Cold refrigerant gas flows from an evaporator back to its compressor. Please design the last free piece of that line. It joins two brazing cups, both open upward, 8 mm deep and 10.1 mm in bore.

Datum: the floor of the cup in the copper tee over the compressor. The floor of the evaporator's cup lies at x 72, y 192, z 31 mm. The housing's lid is at z 190. An insulated block stands behind the evaporator's cup, its face 17 mm from the cup's axis, so the line must come in from above.

The refrigerant is R134a, which stands at about 10 bar in a 40 °C room. The joints are brazed by torch in place, and the flame needs some bare tube above each cup. A thin sensor cable will be tied to the line. 600 a year.

Both cups open upward, so the line is a bridge: up, across and down. Copper tube of 10 × 1 mm fits the cups, brazes readily and bends cold. At 10 bar its wall sees only 1 × 4 / 1 = 4 MPa.

The crossing lies at z 94, well under the lid, and runs straight from one cup's axis to the other, 205 mm. That leaves just two bends, both of 30 mm radius, three times the tube's diameter, so one bending tool makes the part.

The shorter leg, at the evaporator, is 63 mm. After the bend 33 mm stay straight: 8 mm go into the cup and 25 mm are free for the flame. The longer leg has 64 mm of straight tube. At the evaporator the tube's side keeps 12 mm from the insulated block. The straight crossing gives the sensor cable a place to be tied.

The model, in CadQuery:

```python
"""Suction line."""

import math

import cadquery as cq

POT_IN = (-102, -80, 335)  # mouth of the refrigerant stub
EVAPORATOR_OUT = (-30, 112, 600)
SUCTION_TUBE = (10, 8, 30)
SUCTION_Z = 655
CUP = 8
TEE_STOP = 6
TAIL_L = 66

outside, inside, bend = SUCTION_TUBE

# The tube starts on the floor of the upper cup in the third tee above the stub
start_z = POT_IN[2] + 3 * (TAIL_L + 2 * TEE_STOP) - CUP
dx = EVAPORATOR_OUT[0] - POT_IN[0]
dy = EVAPORATOR_OUT[1] - POT_IN[1]
span = math.hypot(dx, dy)
top = SUCTION_Z - start_z
end = EVAPORATOR_OUT[2] - CUP - start_z

# Upright plane through both ends: local x along the span, local y up
path = (
    cq.Workplane(cq.Plane(origin=(0, 0, 0), xDir=(dx, dy, 0), normal=(dy, -dx, 0)))
    .moveTo(0, 0)
    .lineTo(0, top - bend)
    .tangentArcPoint((bend, bend))
    .lineTo(span - bend, top)
    .tangentArcPoint((bend, -bend))
    .lineTo(span, end)
)

result = cq.Workplane("XY").circle(outside / 2).circle(inside / 2).sweep(path)
```
